The fixed foot of a robot arm. Datum: turning axis and floor, x forward; mm.
- Floor plate, 750 square: six M20 in pairs at 0°, 120° and 240°, each pair 75 apart, 281 out; 20 mm pins midway in the rear pairs.
- Gearbox on top, at height 168: spigot 150 × 6, eighteen M16 on a 236 circle, driven from below; a 10 mm pin on the same circle, at −40°, clocks it. Its oil must drain from outside.
- Cable tube, 90 diameter, up the axis.
- Connector plate 96 × 216 at x = −240, height 75, leaning 3°, six M6.
- Cable tray, 420 disc at height 16, four M6 at radius 189.
- Stop bar, 35 square, across the rear at x = −302, height 134, M12 at y = ±233. The turntable pushes a dog along it against springs, which push outward at y = ±216 with 80 kN.
- Tilting moment 13 kN m, torque 7.7 kN m.
- Turntable underside: 170 within radius 195, 176 outside it; but three M12 screw heads at radius 214 hang down to 166.
- Zeroing gauge on the turntable: its 4 mm pin ends at height 172 and seeks a notch at height 170, radius 250, 143°.
- Two earth lugs inside, on M6.
- 800 a year.

Tilting over two feet, 13 kN m pulls the third pair of bolts with 13 / 0.42 = 31 kN, which 25 mm thick feet pass into a hollow cone. Ductile iron, sand cast round one core, gives cone, feet and stop supports in one piece. The cone's walls are roughly 18 to 26 mm, and the machined ceiling is 28 mm thick, so the M16 screws clamp a stiff plate.

The stop sets the rear. A buttress standing alone, 111 × 36 mm at the floor, would bend at 80 kN × 134 mm / 24,000 mm³ = 450 MPa, too much for this iron. Struts up to 160 mm high therefore tie each buttress to the cone, and low webs tie it to a foot.

A duct drilled through the ceiling leads the gearbox oil to a plug outside. Two ribs inside and the inner walls of two pockets carry the tray's screws. The ceiling is machined on both sides, since gearbox, screws and earth lugs all seat there.

The part in build123d (millimetres):

```python
"""Base."""

import math
from functools import cache
from typing import NamedTuple
from build123d import *

HERE = Pos()
FLIP = Rot(180, 0, 0)
AHEAD = Rot(0, 90, 0)
LEAD_IN = 0.8
STOCK = 3
FACE_STOCK = 2
DRAFT = 1.2
DOWELS = {6: 16, 8: 20, 10: 30}
DOWEL_PLAY = 0.03
DOWEL_GRIP = 0.02
PITCH = {4: 0.7, 5: 0.8, 6: 1, 8: 1.25, 10: 1.5, 12: 1.75, 16: 2, 20: 2.5}
CLEAR = {4: 4.5, 5: 5.5, 6: 6.6, 8: 9, 10: 11, 12: 13.5, 16: 17.5, 20: 22}
OIL_THREAD = (16, 1.5)


class Holes(NamedTuple):
    """Holes that go into a face, whose z points out of the work. A seat is a spot face or counterbore (diameter, height) that ends at the face."""
    face: Location
    spots: list
    d: float
    depth: float
    pitch: float = 0
    blind: bool = False
    seat: tuple = ()
    reamed: bool = False

    def places(self, lift=0):
        return [self.face * Pos(x, y, lift) for x, y in self.spots]


class Seat(NamedTuple):
    """A round or ring-shaped cut from top down to floor, with a lead-in at mouth if a spigot or bearing enters it."""
    face: Location
    d: float
    floor: float
    top: float
    inner: float = 0
    mouth: float = None


def polar(r, degrees):
    return r * math.cos(math.radians(degrees)), r * math.sin(math.radians(degrees))


def circle_of(r, count, first=0):
    return [polar(r, first + 360 * k / count) for k in range(count)]


def both_sides(spots):
    return [(x, side * y) for x, y in spots for side in (1, -1)]


def tapped(face, spots, d, depth, blind=True, seat=()):
    return Holes(face, spots, d, depth, PITCH[d], blind, seat)


def dowel_holes(face, spots, d, slides=False):
    return Holes(face, spots, d + (DOWEL_PLAY if slides else -DOWEL_GRIP), DOWELS[d] / 2 + 1, blind=True, reamed=True)


def notch(face, spot):
    """The hollow in which a zeroing gauge's pin is at its deepest."""
    return Holes(face, [spot], 8, 0.5, blind=True)


def up(z):
    return Pos(0, 0, z)


def down(z):
    return up(z) * FLIP


def spin(angle):
    return Rot(0, 0, angle)


def slope(degrees):
    return math.tan(math.radians(degrees))


def flipped(spots):
    return [(x, -y) for x, y in spots]


def oil_ports(frame, r, z, angles, depth, blind=True):
    """Threads for oil plugs that look outward, at radius r and height z."""
    return [Holes(frame * Rot(0, 0, a) * Pos(r, 0, z) * AHEAD, [(0, 0)], OIL_THREAD[0], depth, OIL_THREAD[1], blind) for a in angles]


class Reducer(NamedTuple):
    flange_d: float
    flange: tuple
    body_d: float
    back: float
    nose_d: float
    front: float
    out_d: float
    out: float
    pilot: tuple
    bearing: tuple  # outside, bore, width
    nest: tuple  # room for the input: diameter, from, to
    hollow: float
    case_spots: list
    case_screw: int
    out_spots: list
    out_screw: int
    o_ring: float
    case_pin: tuple  # dowel: radius, angle, diameter
    out_pin: tuple
    out_ring: float = 0  # in the output face, where oil passes through it


R1 = Reducer(370, (-25, 0), 330, -43, 330, 49, 296, 57, (150, 6), (314, 270, 22), (140, -43, 0), 100, circle_of(176, 18, 10), 12, circle_of(118, 18, 10), 16, 333,
             (177, 20, 10), (118, 40, 10), 190)


def pin_hole(frame, pin, way, slides=False):
    """The hole for the diamond pin that clocks a joint, in a face that looks along the frame's z or against it; its x points away from the pilot."""
    r, angle, d = pin
    return dowel_holes(frame * spin(angle) * Pos(r, 0, 0) * (HERE if way > 0 else FLIP), [(0, 0)], d, slides)


def out_dowel(frame, reducer):
    return pin_hole(frame * up(reducer.out), reducer.out_pin, -1)


BASE_TOP, BASE_RIM_R, BASE_RIM_H, BASE_CEILING = 168, 248, 22, 140
BASE_CONE = [(0, 0), (BASE_RIM_R, 0), (BASE_RIM_R - 1, BASE_RIM_H), (238, BASE_RIM_H + 6), (197, 152), (190, 165), (156, 165), (154, BASE_TOP + STOCK),
             (0, BASE_TOP + STOCK)]
BASE_ROOM = [(0, -STOCK), (218, -STOCK), (216, 26), (178, 126), (160, BASE_CEILING - 2), (0, BASE_CEILING - 2)]
POCKET_R, POCKET_FLOOR, POCKET_SPAN, POCKET_MIDDLES = 194, 30, 30, (42, 78, 282, 318)
FOOT_R, FOOT_HALF, FOOT_H, FLOOR_BOLT_X, FLOOR_BOLT_Y = 310, 66, 25, 281, 37.5
LUG_AZIMUTH, LUG_WIDTH, LUG_STEPS = 101, 30, ((244, 125), (224, 162))
PANEL_X, PANEL_Z, PANEL_LEAN, PANEL_SIZE, PANEL_WINDOW = -240, 75, 3, (96, 216), (62, 188)  # the motor cable's plug and its levers lie under the stop dog
PANEL = Pos(PANEL_X, 0, PANEL_Z) * Rot(0, PANEL_LEAN - 90, 0)
PANEL_SPOTS = both_sides([(-39, 99), (39, 99)]) + [(-39, 0), (39, 0)]
TUBE_D = 90
TRAY_Z, TRAY_D, TRAY_RIB = 16, 420, (120, 180, 26, 12)  # rib: azimuth, inner radius, width, lower end
TRAY_SPOTS = both_sides([polar(189, POCKET_MIDDLES[0]), polar(189, TRAY_RIB[0])])
SLIDE = Location(Plane((-302, 0, 134), x_dir=(-1, 0, 0), z_dir=(0, 1, 0)))
GUIDE_BAR = 34.925
GUIDE_SCREW_Y = 233
SLIDE_TRAVEL = 78
DOG_SLEEVE = (86, 66, 116)
TUBE_SPRING = (90, 48, 80)
SPRING_FRONT = SLIDE_TRAVEL + DOG_SLEEVE[2] / 2
GUIDE_PAD, BUTTRESS_TOP, STRUT_TOP, NOTCH_BOSS_TOP = SLIDE.position.Z - GUIDE_BAR / 2, 174, 160, 170
BUTTRESS_X, BUTTRESS_Y = (-349, -238), (SPRING_FRONT + TUBE_SPRING[2] - (SLIDE.position.Z - TUBE_SPRING[0] / 2) * slope(DRAFT), 250)  # at the floor
STRUT = [(-252, 246), (-252, 165), (-162, 84), (-132, 121), (-210, 189), (-210, 228), (-238, 246)]  # ties a buttress to the cone
STRUT_FOOT = [(-222, 236), (-222, 160), (-170, 160), (-196, 236)]  # and to a foot
GUIDE_SPOTS = both_sides([(SLIDE.position.X, GUIDE_SCREW_Y)])
A1_GAUGE_R, A1_GAUGE_AZIMUTH, A1_ZERO = 250, 120, 23
A1_NOTCH = polar(A1_GAUGE_R, A1_GAUGE_AZIMUTH + A1_ZERO)
DRAIN_AZIMUTH, DRAIN_R, DRAIN_Z, DRAIN_WELL = 120, 204, 150.5, 53.5  # A1's oil leaves between carrier and cable tube, by a duct in the ceiling
FLOOR_BOLT_SPOTS = [tuple(Vector(FLOOR_BOLT_X, side * FLOOR_BOLT_Y).rotate(Axis.Z, a))[:2] for a in (0, 120, 240) for side in (1, -1)]
BASE_SEATS = [Seat(FLIP, 880, 0, STOCK), Seat(down(BASE_CEILING), 2 * 136, 0, 2),
              Seat(down(BASE_CEILING), TUBE_D, BASE_CEILING - BASE_TOP - STOCK, 0, mouth=0),
              Seat(up(BASE_TOP), 2 * 157, 0, STOCK), Seat(up(BASE_TOP), R1.pilot[0], -R1.pilot[1] - 1, 0, mouth=0)]
GUIDE_SEATS = [Seat(Pos(x, y, GUIDE_PAD), 52, 0, BUTTRESS_TOP - GUIDE_PAD) for x, y in GUIDE_SPOTS]
TRAY_SEAT, TRAY_HOLES = Seat(down(TRAY_Z), TRAY_D + 8, 0, TRAY_Z - TRAY_RIB[3]), tapped(down(TRAY_Z), TRAY_SPOTS, 6, 11)
FLOOR_HOLES = Holes(up(FOOT_H), FLOOR_BOLT_SPOTS, CLEAR[20], FOOT_H, seat=(40, 4))
A1_OUT_HOLES = Holes(down(BASE_CEILING), R1.out_spots, CLEAR[16], BASE_TOP - BASE_CEILING)
PANEL_HOLES = tapped(PANEL, PANEL_SPOTS, 6, 12)
A1_OUT_DOWEL = out_dowel(down(BASE_TOP + R1.out), R1)
BASE_EARTH = tapped(down(BASE_CEILING), both_sides([(-88, 14)]), 6, 13)  # on the bare, machined ceiling
A1_DRAIN, = oil_ports(HERE, DRAIN_R, DRAIN_Z, [DRAIN_AZIMUTH], 14)
BASE_HOLES = [FLOOR_HOLES, A1_OUT_HOLES, PANEL_HOLES, A1_OUT_DOWEL, BASE_EARTH, TRAY_HOLES, tapped(up(GUIDE_PAD), GUIDE_SPOTS, 12, 24),
              Holes(up(FOOT_H + FACE_STOCK), circle_of(FLOOR_BOLT_X, 3)[1:], 20, FOOT_H + FACE_STOCK, reamed=True),  # for the floor plate's two locating pins
              notch(up(NOTCH_BOSS_TOP), A1_NOTCH),
              A1_DRAIN, Holes(A1_DRAIN.face, [(0, 0)], 13.5, DRAIN_R - DRAIN_WELL, blind=True),
              Holes(up(BASE_TOP - R1.pilot[1] - 1), [polar(DRAIN_WELL, DRAIN_AZIMUTH)], 12, 8, blind=True)]


def outline(points, plane=Plane.XY, radius=0):
    """A polygon on a plane, with every corner off the axis rounded if a radius is given."""
    with BuildSketch(plane) as sketch:
        Polygon(*points, align=None)
        if radius:
            fillet([v for v in sketch.vertices() if abs(v.X) > 1e-6], radius)
    return sketch.sketch


def half_section(points, rounds={}):
    """The section (r, z) of a body about z; rounds gives the radius at some of its corners, by their index."""
    with BuildSketch(Plane.XZ) as sketch:
        Polygon(*points, align=None)
        for k, radius in rounds.items():
            fillet(sketch.vertices().sort_by_distance((*points[k], 0))[0], radius)
    return sketch.sketch


def turned(points):
    return Solid.revolve(Face(Wire.make_polygon([(r, 0, z) for r, z in points])), 360, Axis.Z)


def cone(r0, r1, z0, z1):
    return turned([(0, z0), (r0, z0), (r1, z1), (0, z1)])


def boss(r, z0, z1, edge=2, draft=4):
    """A drafted boss from z0 up to z1, with a round edge."""
    solid = cone(r + (z1 - z0) * math.tan(math.radians(draft)), r, z0, z1)
    return solid.fillet(edge, solid.edges().filter_by(GeomType.CIRCLE).sort_by(Axis.Z)[-1:])


def block(x, y, z, edge=0):
    solid = Solid.make_box(x[1] - x[0], y[1] - y[0], z[1] - z[0], Plane((x[0], y[0], z[0])))
    return solid.fillet(edge, solid.edges()) if edge else solid


def drilled_depth(holes):
    return holes.depth + (3 * holes.pitch if holes.blind else 0)


def core_size(holes):
    return round(holes.d - holes.pitch + 0.01, 1) if holes.pitch else holes.d


def hole_tools(holes):
    r, core, depth = holes.d / 2, core_size(holes) / 2, drilled_depth(holes)
    mouth = [(0, holes.seat[1] + 0.1), (holes.seat[0] / 2, holes.seat[1] + 0.1), (holes.seat[0] / 2, 0), (r, 0)] if holes.seat else [(0, 1), (r, 1)]
    end = [(r, -holes.depth), (core, -holes.depth), (core, -depth), (0, -depth - 0.6 * core)] if holes.blind else [(r, -depth - 1), (0, -depth - 1)]
    tool = turned(mouth + end)
    return [place * tool for place in holes.places()]


def drill(*sets):
    """Cuts holes, with their seats; threads are plain, and a blind hole ends in the drill's point."""
    if sets:
        add([tool for holes in sets for tool in hole_tools(holes)], mode=Mode.SUBTRACT)


def machine(seats):
    """Cuts faces and bores into a casting."""
    for seat in seats:
        r, top = seat.d / 2, seat.top + 0.2
        wall = [(r, top)] if seat.mouth is None else [(r, seat.mouth - LEAD_IN), (r + LEAD_IN + 0.2, seat.mouth + 0.2)]
        add(seat.face * turned([(seat.inner / 2, seat.floor), (r, seat.floor), *wall, (seat.inner / 2, wall[-1][1])]), mode=Mode.SUBTRACT)


def base_pocket(middle, grow=0):
    """One of the pockets between a foot and a rib; grown, the wall behind it."""
    span = POCKET_SPAN + grow / 2
    with BuildSketch(Plane.XY.offset(POCKET_FLOOR - grow)) as plan:
        Polygon((0, 0), polar(330, middle - span / 2), polar(330, middle + span / 2), align=None)
        Circle(POCKET_R + 4 - grow, mode=Mode.SUBTRACT)
        fillet(plan.vertices(), 10)
    return Solid.extrude_taper(plan.sketch.face(), (0, 0, BASE_TOP), -1.5)


@cache
def base_outside():
    with BuildPart() as base:
        revolve(half_section(BASE_CONE, {2: 6, 3: 8, 4: 14, 5: 6}), Axis.Z)
        add([base_pocket(middle) for middle in POCKET_MIDDLES], mode=Mode.SUBTRACT)
        with BuildSketch() as feet:
            with PolarLocations(0, 3):
                Polygon((200, -110), (262, -FOOT_HALF - 2), (FOOT_R - 6, -FOOT_HALF), (FOOT_R + 2, 0), (FOOT_R - 6, FOOT_HALF), (262, FOOT_HALF + 2), (200, 110),
                        align=None)
            fillet([v for v in feet.vertices() if math.hypot(v.X, v.Y) > 250], 14)
        extrude(amount=FOOT_H + FACE_STOCK, taper=2)
        for side in (1, -1):
            for r, top in LUG_STEPS:
                with BuildSketch(Plane.XY.offset(BASE_RIM_H - 2).rotated((0, 0, side * LUG_AZIMUTH))):
                    with Locations((r - 28, 0)):
                        RectangleRounded(60, LUG_WIDTH + (r - 228) / 2, 7)
                extrude(amount=top - BASE_RIM_H + 2, taper=1.5)
        with BuildSketch():  # the housing behind the connector plate
            with Locations((PANEL_X + 36, 0)):
                RectangleRounded(80 + 2 * (PANEL_Z * math.tan(math.radians(PANEL_LEAN)) - 4), PANEL_SIZE[1] + 30, 8)
        extrude(amount=PANEL_Z + PANEL_SIZE[0] / 2 + 4, taper=PANEL_LEAN)
        with BuildSketch():
            with Locations(*both_sides([(sum(BUTTRESS_X) / 2, sum(BUTTRESS_Y) / 2)])):
                RectangleRounded(BUTTRESS_X[1] - BUTTRESS_X[0], BUTTRESS_Y[1] - BUTTRESS_Y[0], 7)
        extrude(amount=BUTTRESS_TOP, taper=DRAFT)
        for points, top in ((STRUT, STRUT_TOP), (STRUT_FOOT, BASE_RIM_H - 2)):
            for side in (points, flipped(points[::-1])):
                extrude(outline(side, radius=6), top, taper=DRAFT)
        add(Pos(*A1_NOTCH, 0) * boss(12, STRUT_TOP - 2, NOTCH_BOSS_TOP))
        with BuildSketch(Plane.XY.offset(DRAIN_Z - 40).rotated((0, 0, DRAIN_AZIMUTH))):
            with Locations((DRAIN_R - 14, 0)):
                RectangleRounded(30, 36, 5)
        extrude(amount=53, taper=1.5)
        extrude(base.faces().sort_by(Axis.Z)[0], STOCK, dir=(0, 0, -1))
    return base.part


@cache
def base_room():
    with BuildPart() as room:
        revolve(half_section(BASE_ROOM, {3: 20, 4: 12}), Axis.Z)
        add([base_pocket(middle, 18) for middle in POCKET_MIDDLES], mode=Mode.SUBTRACT)
        azimuth, r, width, end = TRAY_RIB
        add([spin(side * azimuth) * block((r, BASE_RIM_R), (-width / 2, width / 2), (end, BASE_CEILING), 4) for side in (1, -1)], mode=Mode.SUBTRACT)
        add(cone(TUBE_D / 2 - STOCK, TUBE_D / 2 - STOCK, 100, BASE_TOP + STOCK))
        with BuildSketch(Plane(PANEL).offset(2)):
            RectangleRounded(*PANEL_WINDOW, 10)
        extrude(amount=-90)
    return room.part


@cache
def base_casting():
    return base_outside() - base_room()


casting = base_casting()
seats = [*BASE_SEATS, *GUIDE_SEATS, TRAY_SEAT]
holes = BASE_HOLES

with BuildPart() as piece:
    add(casting)
    machine(seats)
    drill(*holes)

result = piece.part
```
